Where a robot's side panel meets its nose or tail shell, an opening is left across the joint. It needs a closing piece, 3,200 times a year.

- Opening: upright, with round ends, 30.8 × 92.8 mm. The joint runs down its middle, so half lies in the side panel and half in the end shell.
- Both skins are white ABS, 3 mm thick.
- The end shell is drawn off lengthwise for service. The piece must stay on the robot then, and must not block the shell.
- From outside it should look flush, with an even gap. The robot's side bulges with a radius of about 3.6 m.
- No screws may show. It gets wiped with cleaning agents and knocked by passing feet.

The piece has to look like part of the skin while belonging to only one side of the joint. I mould it in the same white ABS, so that colour and gloss can match.

The plug is 30 × 92 mm at its root, which leaves 0.4 mm all round there and 0.5 mm at the face. Its sides taper by 1° to leave the mould. Its face is flat: over 30 mm a 3.6 m radius bulges only 0.03 mm, which nobody sees.

At the back a flange stands out by 5 mm. One half is bonded behind the side panel, with 0.1 mm left for adhesive. The other half lies loose behind the end shell's edge. It backs that edge against knocks, and the shell still slides off.

Flange, face and side walls are all about 1.8 mm thick, and the plug is hollow from behind. A solid plug, nearly 5 mm deep, would sink in the middle of the visible face.

The model, in CadQuery:

```python
"""Seam cover. Its face is z = 0."""

import cadquery as cq

DRAFT = 1
WALL = 3
SEAM_COVER = (30, 92)
SEAM_FLANGE, SEAM_COVER_WALL = 5, 1.8  # its flange is bonded behind the side panel, and backs the edge of nose or tail


def seam_oblong(grow, z):
    return cq.Workplane("XY", origin=(0, 0, z)).slot2D(SEAM_COVER[1] + 2 * grow, SEAM_COVER[0] + 2 * grow, 90)


back = -WALL - 0.1 - SEAM_COVER_WALL
cover = (
    seam_oblong(SEAM_FLANGE, back)
    .extrude(SEAM_COVER_WALL)
    .union(seam_oblong(0, back).extrude(-back, taper=DRAFT))
    .cut(seam_oblong(-SEAM_COVER_WALL, back).extrude(-back - SEAM_COVER_WALL, taper=DRAFT))
)

result = cover
```
